Every unit of a tracked pool robot hangs on this part. Datum: floor, midway between axles; x right, y rear, z up, mm.
- Wheel bearings, bore 25, x ±168 to ±180, at y ±156, z 87; 210 N each.
- Shaft bushes Ø17, flanges at x ±155, (y,z) (98.9,76.9), (−201.7,51.3).
- Motor box: panel 250 x 168, R18, y −8 to 160, showing underneath; seat z 28; screws (±45,−16), (±118,−16), (±70,169).
- Basket chute seats at z 59 round an inlet 182 x 20.8, y −98.3 to −77.5.
- Shell skirts, x ±149: screws (y,z) (−205,128), (−148,152), (−60,152.5), (45,152.5), (193,139).
- Side covers, x ±160: (−75,139), (12,134), (61,80), peg (−50,40); side sensors' leads pass the walls at (−51,129), holes Ø11.
- Floor screws: basket guide (±126,−94), (±126,−32); brush bracket (±40,−133), pegs (±26,−133); ballast (±100,−114); scraper (±25,−71), its studs Ø4 (±118,−80.6).
- Rubber drain flaps, 68 x 33, at (±93.5,198); 0.1 bar suction.
- Brush bay separate from suction room.
- Chlorinated water; 30,000 yearly.

So many seats in fixed relation call for one moulding, and 30,000 a year pays for its slides. ABS is tough and doesn't mind the water. The form is an open tub: the core draws upward, and the side walls taper from about 4.3 at the floor to 2.9 at the top. The floor is 3.5.

The axles are moulded on as tubes of 25 outside and about 19 inside. With 210 N at 31 from the wall, the stress is 6500/1020 = 6.4 MPa, even without the six ribs round each root. Bosses beside them take the bushes and cover screws.

A raised throat surrounds the inlet up to z 59, with a sloping rim that leads the chute on. A cross wall at y −126 parts the brush bay from the suction room. With its top edge free it is too limp for that when the filter is full: 0.1 bar puts 280 N on it. A strip of it would bow 0.01 x 101.5⁴/(8 x 2200 x 6.6) = 9 mm even if it stayed 4.3 thick; the side walls stiffen it, but it thins to 2.2, so the middle goes back by several millimetres. The edge then leaves the shell's baffle above it, and dirty water gets past the filter. Ribs find no room in the middle, where the brush bracket drops in 0.5 before the wall and the ballast 3 behind it. So the shell's designer is asked for a lip 3 thick that runs from the deck down the baffle's back and 8 past this edge, 0.15 behind it, open only where the panel's lead passes. It takes up to 3/8 of the load, 105 N; held so, the wall bows about 1 mm between floor and lip, and the edge stays under the baffle. The chassis leaves the space behind the edge free for it. The shell must have this lip before the tools are made; until then the wall doesn't keep the brush bay apart from the suction room when the filter is full. The floor's large opening locates the motor box. Each drain is four windows of 12 x 17 with bars of 3 between them, so that suction can't pull the flap through.

CAD program (FreeCAD, mm):

```python
"""Chassis."""

import FreeCAD as App
import Part
from FreeCAD import Vector
from math import atan2, copysign, cos, degrees, radians, sin, tan

WALL = 3.5  # chassis, shell and motor box
THIN = 3  # flanges, axle tubes, bush seats, the rim round the motor box's opening and the wheel's web
DRAFT = 0.6  # degrees, on ribs, bosses and bores
GAP = 0.5  # at seams between pieces that part
SNUG = 0.15  # at the seams of the suction room; narrower than the basket's 0.18 mesh, they pass a twentieth of the flow
BOSS, PILOT, CLEAR = 7.6, 2.8, 3.9  # for 3.5 thread-forming screws
AXLE_Y, AXLE_Z = 156, 87
WEB_X = 165
BEARING_BORE = 25
BEARING_W = 12
BEARING_X = WEB_X + THIN
CAP_X = BEARING_X + BEARING_W
AXLE_PILOT = 3.9
MODULE = 2
RING_TEETH = 75
PINION_TEETH = 17
GEAR_CENTRES = MODULE * (RING_TEETH - PINION_TEETH) / 2
DRIVE_ANGLE, BRUSH_ANGLE = 10, 38  # under the level of the axles
DRIVE_Y, DRIVE_Z = AXLE_Y - GEAR_CENTRES * cos(radians(DRIVE_ANGLE)), AXLE_Z - GEAR_CENTRES * sin(radians(DRIVE_ANGLE))
BRUSH_Y, BRUSH_Z = -AXLE_Y - GEAR_CENTRES * cos(radians(BRUSH_ANGLE)), AXLE_Z - GEAR_CENTRES * sin(radians(BRUSH_ANGLE))
BUSH_D = 17
BUSH_X = 155
FLOOR_Z, FLOOR_FRONT, FLOOR_REAR = 20, -138, 185
FLOOR_TOP = FLOOR_Z + WALL
SLOPE_END = 20  # degrees under the rear axle, where the tail's slope meets the cheek
SIDE_X, SIDE_IN = 143, 138.5
BULKHEAD_Y, BULKHEAD_Z = -126, 125
INLET_HALF, INLET_Y, THROAT_Z, THROAT_WALL = 91, (-98.3, -77.5), 59, 2.4
LEDGE_Y, LEDGE_HOLES, BRACKET_X = -133, (80, 120), 40
BRACKET_PEG, PEG_D, PEG_H = (26, LEDGE_Y), 4, 7  # locate the brush bracket
FLOOR_SEAM_Y = -35
RIBBED_HALF = 125
RIBBED_Y = (-8, 160)
RIBBED_R = 18
SCRAPER_SCREW = (25, -71)
SCRAPER_STUD, STUD_HOLE = (118, -80.6), 4
DRAIN_X = 93.5
DRAIN_Y = 198
DRAIN_L = 26
DRAIN_EARS = 79
DRAIN_WINDOWS, DRAIN_PITCH, DRAIN_BAR = 4, 15, 3  # the bars between the windows carry each flap against the suction
BALLAST_SCREW = (100, -114)
BODY_HALF = 153
RIM_R = 79
DECK_R = 74
TAIL_Y, TAIL_Z, TAIL_LEAN = 214, 46, 1
SKIRT_SCREWS = [(-205, 128), (-148, 152), (-60, 152.5), (45, 152.5), (193, 139)]
SIDE_SCREWS, SIDE_PEG, SIDE_SEAT_X = [(-75, 139), (12, 134), (61, 80)], (-50, 40), 160
SIDE_EYE = (-51, 129)
LEAD_HOLE = 11  # passes the side sensor's plug
BASE_Z = 28
BASE_FEET = [(45, -16), (118, -16)]
HOOD_Z = 34
HOOD_EAR = (70, 169)
GUIDE_Z = 34.5
GUIDE_SCREWS = [(126, -94), (126, -32)]


def lean(height, angle=DRAFT):
    return height * tan(radians(angle))


def polar(r, angle, about=(0, 0)):
    return about[0] + r * cos(radians(angle)), about[1] + r * sin(radians(angle))


def paired(*spots):
    """Each spot and its twin on the other side."""
    return [(way * x, *rest) for x, *rest in spots for way in (1, -1)]


def outline(x, start, *steps):
    """A closed wire across the axles at x, drawn in y and z: a point is a line to it, a pair of points an arc through the first to the second."""
    edges, at = [], Vector(x, *start)
    for step in (*steps, start):
        if isinstance(step[0], tuple):
            to = Vector(x, *step[1])
            edges.append(Part.Arc(at, Vector(x, *step[0]), to).toShape())
        else:
            to = Vector(x, *step)
            edges.append(Part.LineSegment(at, to).toShape())
        at = to
    return Part.Wire(edges)


def oblong(xs, ys, z, r=0, grow=0):
    """A rectangle with round corners; a single x is its half width."""
    xs = xs if isinstance(xs, tuple) else (-xs, xs)
    x0, x1, y0, y1 = xs[0] - grow, xs[1] + grow, ys[0] - grow, ys[1] + grow
    if not r:
        return Part.makePolygon([Vector(x0, y0, z), Vector(x1, y0, z), Vector(x1, y1, z), Vector(x0, y1, z), Vector(x0, y0, z)])
    r, up = r + grow, Vector(0, 0, 1)
    return Part.Wire([
        Part.makeCircle(r, Vector(x1 - r, y1 - r, z), up, 0, 90),
        Part.makeLine(Vector(x1 - r, y1, z), Vector(x0 + r, y1, z)),
        Part.makeCircle(r, Vector(x0 + r, y1 - r, z), up, 90, 180),
        Part.makeLine(Vector(x0, y1 - r, z), Vector(x0, y0 + r, z)),
        Part.makeCircle(r, Vector(x0 + r, y0 + r, z), up, 180, 270),
        Part.makeLine(Vector(x0 + r, y0, z), Vector(x1 - r, y0, z)),
        Part.makeCircle(r, Vector(x1 - r, y0 + r, z), up, 270, 360),
        Part.makeLine(Vector(x1, y0 + r, z), Vector(x1, y1 - r, z)),
    ])


def block(xs, ys, z, height, r=0, grow=0, draft=DRAFT):
    """The oblong drawn up or down from z, its sides leaning in by the draft."""
    foot = oblong(xs, ys, z, r, grow)
    if not draft:
        return Part.Face(foot).extrude(Vector(0, 0, height))
    return Part.makeLoft([foot, oblong(xs, ys, z + height, r, grow - lean(abs(height), draft))], True, True)


def across(profile, x0, x1, inset=0, draft=0):
    """The profile, moved in by the inset, drawn from x0 to x1, its sides leaning in by the draft."""
    foot = profile(x0, inset)
    if not draft:
        return Part.Face(foot).extrude(Vector(x1 - x0, 0, 0))
    return Part.makeLoft([foot, profile(x1, inset + lean(abs(x1 - x0), draft))], True, True)


def peg(foot, axis, d, height, draft=DRAFT):
    way, height = axis * copysign(1, height), abs(height)
    if not draft:
        return Part.makeCylinder(d / 2, height, foot, way)
    return Part.makeCone(d / 2, d / 2 - lean(height, draft), height, foot, way)


def bosses(z, spots, d, height, draft=DRAFT):
    return [peg(Vector(*at, z), Vector(0, 0, 1), d, height, draft) for at in spots]


def side_bosses(x, spots, d, height, draft=DRAFT):
    """Bosses along x; their spots are in y and z."""
    return [peg(Vector(x, *at), Vector(1, 0, 0), d, height, draft) for at in spots]


def bores(z, spots, d, height):
    return bosses(z, spots, d, height, 0)


def pilots(z, spots, depth):
    """Cored holes for thread-forming screws."""
    return bosses(z, spots, PILOT, depth)


def both_sides(*shapes):
    return [*shapes, *(shape.mirror(Vector(0, 0, 0), Vector(1, 0, 0)) for shape in shapes)]


def tail(z):
    return TAIL_Y + lean(AXLE_Z - z, TAIL_LEAN)


def skirt_x(z):
    return BODY_HALF - lean(z - AXLE_Z)


def wall_x(z):
    """The inner face of the chassis' side wall."""
    return SIDE_IN + lean(z)


def slope_top():
    return polar(RIM_R, -SLOPE_END, (AXLE_Y, AXLE_Z))


def slope_angle():
    y, z = slope_top()
    return degrees(atan2(z - FLOOR_Z, y - FLOOR_REAR))


def slope_z(y):
    return FLOOR_Z + lean(y - FLOOR_REAR, slope_angle())


def lower_ends(x, inset):
    """The round ends of the chassis, about both axles."""
    r, front, back = RIM_R - inset, (-AXLE_Y, AXLE_Z), (AXLE_Y, AXLE_Z)
    return outline(x, polar(r, -90, front), (polar(r, 180, front), polar(r, 90, front)), polar(r, 90, back), (polar(r, 0, back), polar(r, -90, back)))


def lower_flats(x, inset):
    """The floor, the tail's slope and the level of the axles; the front is left long."""
    low, high = FLOOR_Z + inset, AXLE_Z - inset
    rear = FLOOR_REAR - lean(inset, slope_angle() / 2)
    return outline(x, (-260, low), (rear, low), (rear + (high - low) / lean(1, slope_angle()), high), (-260, high))


def lower_body(x0, x1, inset=0, draft=0):
    """The chassis up to the axles."""
    return across(lower_ends, x0, x1, inset, draft).common(across(lower_flats, x0, x1, inset, draft))


def upper_arch(x, inset):
    """The body seen from the side, round both axles."""
    r, low = DECK_R - WALL - GAP - inset, AXLE_Z - 20
    front, back = (-AXLE_Y, AXLE_Z), (AXLE_Y, AXLE_Z)
    return outline(x, (-AXLE_Y - r, low), polar(r, 180, front), (polar(r, 135, front), polar(r, 90, front)), polar(r, 90, back), (polar(r, 45, back), polar(r, 0, back)), (AXLE_Y + r, low))


def upper_tail(x, inset):
    """The lean of the rear wall; the other sides are left long."""
    rear = WALL + GAP + inset / cos(radians(TAIL_LEAN))
    return outline(x, (-260, 50), (tail(50) - rear, 50), (tail(180) - rear, 180), (-260, 180))


def upper_body(x0, x1, inset=0, draft=0):
    return across(upper_arch, x0, x1, inset, draft).common(across(upper_tail, x0, x1, inset, draft))


def drain_screws():
    return paired((DRAIN_X - DRAIN_EARS / 2, DRAIN_Y), (DRAIN_X + DRAIN_EARS / 2, DRAIN_Y))


def stub_axle():
    """A stub axle and its gussets, standing along z."""
    r = BEARING_BORE / 2
    tube = [(r - THIN - 0.2, SIDE_X), (r + 0.9, SIDE_X), (r + 0.6, BEARING_X - 0.5), (r, BEARING_X - 0.5), (r - 0.12, CAP_X - 0.8), (r - 0.7, CAP_X), (r - THIN + 0.2, CAP_X)]
    tube = Part.Face(Part.makePolygon([Vector(x, 0, z) for x, z in (*tube, tube[0])])).revolve(Vector(0, 0, 0), Vector(0, 0, 1), 360)
    gusset = [(r - 1, SIDE_X), (42, SIDE_X), (42, SIDE_X + 4), (26, SIDE_X + 8), (r + 3, BEARING_X), (r - 1, BEARING_X)]
    gusset = Part.Face(Part.makePolygon([Vector(x, -3, z) for x, z in (*gusset, gusset[0])])).extrude(Vector(0, 6, 0))
    gusset = gusset.common(block(50, (-1.2, 1.2), SIDE_X, BEARING_X - SIDE_X))
    gussets = [gusset.rotated(Vector(0, 0, 0), Vector(0, 0, 1), k * 60) for k in range(6)]
    return tube.multiFuse(gussets + bosses(SIDE_X, [(0, 0)], 9.8, CAP_X - SIDE_X))


def chassis_side():
    """What stands on the right wall outside: its flange, both stub axles, the seats of two bushes and the screw bosses."""
    axles, shafts = [(AXLE_Y, AXLE_Z), (-AXLE_Y, AXLE_Z)], [(DRIVE_Y, DRIVE_Z), (BRUSH_Y, BRUSH_Z)]
    inside_skirt = block(skirt_x(0) - WALL - 0.04, (-300, 300), 0, 170)  # the screws draw the skirt onto the flange
    flange = lower_body(SIDE_X, BODY_HALF).fuse(upper_body(SIDE_X, BODY_HALF).common(inside_skirt))
    flange = flange.cut(lower_body(BODY_HALF, SIDE_X, THIN, DRAFT))
    flange = flange.cut(upper_body(BODY_HALF, SIDE_X, THIN, DRAFT))

    stub, upright = stub_axle(), App.Rotation(Vector(1, 0, 1), 180)
    fittings = [stub.transformed(App.Placement(Vector(0, *at), upright).toMatrix()) for at in axles]
    fittings += side_bosses(SIDE_X, shafts, BUSH_D + 2 * THIN, BUSH_X - SIDE_X)
    fittings += side_bosses(SIDE_X, SIDE_SCREWS, BOSS + 0.4, SIDE_SEAT_X - SIDE_X)
    fittings += side_bosses(SIDE_X, [SIDE_PEG], BOSS + 0.8, SIDE_SEAT_X - SIDE_X)
    for y, z in SKIRT_SCREWS:
        fittings += side_bosses(SIDE_X, [(y, z)], BOSS, skirt_x(z) - WALL - 0.04 - SIDE_X)

    holes = side_bosses(CAP_X, axles, AXLE_PILOT, SIDE_IN - 1 - CAP_X)
    holes += side_bosses(BUSH_X, shafts, BUSH_D - 0.06, SIDE_IN - 1 - BUSH_X, 0)
    holes += side_bosses(BUSH_X, shafts, BUSH_D + 1, -0.5, 45)
    holes += side_bosses(SIDE_SEAT_X, SIDE_SCREWS, PILOT, SIDE_X - SIDE_SEAT_X)
    holes += side_bosses(SIDE_SEAT_X, [SIDE_PEG], 4.2, SIDE_X - SIDE_SEAT_X)
    holes += side_bosses(BODY_HALF, SKIRT_SCREWS, PILOT, SIDE_IN - BODY_HALF)
    holes += side_bosses(SIDE_X, [SIDE_EYE], LEAD_HOLE, SIDE_IN - SIDE_X)
    return flange.multiFuse(fittings), holes


def chassis_room():
    return block(wall_x(190), (-270, 270), 190, -190)


def drain_seat():
    return slope_z(DRAIN_Y) - 5


inside = WALL / sin(radians(slope_angle()))
end = FLOOR_REAR + (TAIL_Z - FLOOR_Z) / lean(1, slope_angle())
tub = outline(-150, (-260, 0), (FLOOR_FRONT, 0), (FLOOR_FRONT, FLOOR_TOP), (FLOOR_REAR - inside + WALL / lean(1, slope_angle()), FLOOR_TOP), (end - inside, TAIL_Z), (260, TAIL_Z), (260, 200), (-260, 200))
fittings, holes = chassis_side()

chassis = lower_body(-SIDE_X, SIDE_X).fuse(upper_body(-SIDE_X, SIDE_X)).removeSplitter()
chassis = chassis.cut(Part.Face(tub).extrude(Vector(300, 0, 0)).common(chassis_room()))

pads = [
    block(SIDE_X - 0.5, (BULKHEAD_Y - 2.15, BULKHEAD_Y + 2.15), FLOOR_TOP, BULKHEAD_Z - FLOOR_TOP),  # parts the brush bay from the suction room; its top edge needs the lip asked for on the shell's baffle to hold it from behind
    block(INLET_HALF, INLET_Y, FLOOR_TOP, THROAT_Z - 2 - FLOOR_TOP, 6, THROAT_WALL),
    block(INLET_HALF, INLET_Y, THROAT_Z - 2, 2, 6, THROAT_WALL - lean(THROAT_Z - 2 - FLOOR_TOP), 27),  # leads the basket on, whose chute then sits on this rim
]
pads += bosses(FLOOR_TOP, paired(BRACKET_PEG), PEG_D, PEG_H - 1)
pads += bosses(FLOOR_TOP + PEG_H - 1, paired(BRACKET_PEG), PEG_D - 2 * lean(PEG_H - 1), 1, 30)
pads.append(block(RIBBED_HALF, RIBBED_Y, FLOOR_TOP, BASE_Z - FLOOR_TOP, RIBBED_R, GAP + THIN))  # seat of the motor box
pads += bosses(FLOOR_TOP, paired(SCRAPER_SCREW), BOSS, 11)
pads += [block((x - 2, x + 2), (y - 5.5, y - 1.5), FLOOR_TOP, 10) for x, y in paired(SCRAPER_SCREW)]
pads += bosses(FLOOR_TOP, paired(HOOD_EAR), BOSS, HOOD_Z - FLOOR_TOP)
pads += bosses(FLOOR_TOP, paired(*GUIDE_SCREWS), BOSS, GUIDE_Z - FLOOR_TOP)
within = lower_body(-150, 150, 1)
pads += [boss.common(within) for boss in bosses(drain_seat(), drain_screws(), BOSS, 16)]
chassis = chassis.multiFuse(pads).removeSplitter()
chassis = chassis.multiFuse(both_sides(fittings)).removeSplitter()
chassis = chassis.cut(both_sides(*holes))

pockets = [
    block(INLET_HALF, INLET_Y, FLOOR_Z, THROAT_Z - FLOOR_Z, 6),
    block(RIBBED_HALF, RIBBED_Y, FLOOR_Z, BASE_Z - FLOOR_Z, RIBBED_R, SNUG + lean(BASE_Z - FLOOR_Z)),  # locates the box
    block(SIDE_IN - 1, (FLOOR_SEAM_Y - 0.6, FLOOR_SEAM_Y + 0.6), FLOOR_Z, 0.5, draft=10),
]
pockets += bores(FLOOR_Z, paired(*[(x, LEDGE_Y) for x in LEDGE_HOLES]), 6, WALL)
pockets += bores(FLOOR_Z, paired((BRACKET_X, LEDGE_Y), *BASE_FEET), CLEAR, WALL)
pockets += bores(FLOOR_Z, paired(BALLAST_SCREW), 4.5, WALL)
pockets += bores(FLOOR_Z, paired(SCRAPER_STUD), STUD_HOLE, WALL)
pockets += pilots(FLOOR_Z, paired(SCRAPER_SCREW), 12.5)
pockets += pilots(HOOD_Z, paired(HOOD_EAR), FLOOR_TOP - HOOD_Z)
pockets += pilots(GUIDE_Z, paired(*GUIDE_SCREWS), FLOOR_TOP - GUIDE_Z)
pockets += pilots(drain_seat(), drain_screws(), 14)
w, h = DRAIN_PITCH - DRAIN_BAR, DRAIN_L - 9
for x, y in paired(*[(DRAIN_X + (k - (DRAIN_WINDOWS - 1) / 2) * DRAIN_PITCH, DRAIN_Y) for k in range(DRAIN_WINDOWS)]):
    pockets.append(block((x - w / 2, x + w / 2), (y - h / 2, y + h / 2), FLOOR_Z, 30, 4, draft=0))
chassis = chassis.cut(pockets)

result = chassis.removeSplitter()
Part.show(result)
```
